- This cross member carries two bed beams and, behind them, a cable-chain trough.
- All distances run from its front end.
- Beams: 50 mm wide, centred at 85 and 655 mm, standing on its top face. Each is held by an M8 bracket that reaches 47 mm rearward from the beam's rear face.
- Trough: 142 mm wide, centred at 930 mm, with M6 screws at 895 and 965 mm.
- Two M12 levelling feet with 40 mm bases carry it. They are turned by a key from above when the bed is assembled.
- Top face 65 mm above the floor; the feet need about 15 mm below.
- Loads: 1.2 kN from each beam, and a person's 1 kN on the trough's rear edge, at 1,001 mm.
- Indoors, 72 a year.

Brackets and trough both screw to the top face, so a slotted profile saves all those holes. I saw it from anodised 50 × 50 mm 6063, which fills the height between feet and beams, and cut it to 1,040 mm so that it ends 39 mm past the trough.

The feet's M12 threads go right through, at 25 and 755 mm. Both places are open from above: the first lies ahead of the front beam, the second between the rear bracket's end at 727 mm and the trough's edge at 859 mm. A key can reach the studs with everything in place.

The worst bending is a person on the trough's edge, 246 mm behind the rear foot: 246 N m. At the foot's hole the section modulus is about 9,500 mm³, which gives 26 MPa. That is low for 6063-T6, so the trough needs no third foot.

The model, in CadQuery:

```python
"""Long sleeper. z runs rearward from its front end, and its top face looks toward +y."""

import cadquery as cq

GRID = 50
PROFILE_R = 3
CORE_BORE = 6.8  # core size of M8
GROOVE, LIP, GROOVE_DEPTH = 8, 4.5, 16
CHAMBER_W, CHAMBER_DEPTH = 27, 9
PROFILE_WALL = 2.5
SLEEPER_L = 780
LONG_SLEEPER_L = 1040
FOOT_IN = 25
FOOT_THREAD = 12


def square_profile(length):
    """Grooves round the core bore, and four corner voids. The die's small radii are left off"""
    core, wing = GRID / 2 - GROOVE_DEPTH, GRID / 2 - CHAMBER_DEPTH
    groove = [(GROOVE / 2, GRID / 2), (GROOVE / 2, GRID / 2 - LIP), (CHAMBER_W / 2, GRID / 2 - LIP), (CHAMBER_W / 2, wing), (core - PROFILE_WALL, core)]
    corner = GRID / 2 - PROFILE_WALL - wing
    spacing = 2 * wing + corner

    profile = (
        cq.Workplane("XY")
        .rect(GRID, GRID)
        .extrude(length)
        .edges("|Z")
        .fillet(PROFILE_R)
        .faces(">Z")
        .workplane(origin=(0, 0, length))
        .hole(CORE_BORE)
    )
    voids = cq.Workplane("XY").rarray(spacing, spacing, 2, 2).rect(corner, corner).extrude(length)
    profile = profile.cut(voids)

    slot = cq.Workplane("XY").polyline(groove[::-1] + [(-x, y) for x, y in groove]).close().extrude(length)
    for turn in (0, 90, 180, 270):
        profile = profile.cut(slot.rotate((0, 0, 0), (0, 0, 1), turn))
    return profile


feet = (
    cq.Workplane("XZ", origin=(0, GRID / 2, 0))
    .pushPoints([(0, z) for z in (FOOT_IN, SLEEPER_L - FOOT_IN)])
    .circle(FOOT_THREAD / 2)
    .extrude(GRID)
)

result = square_profile(LONG_SLEEPER_L).cut(feet)
```
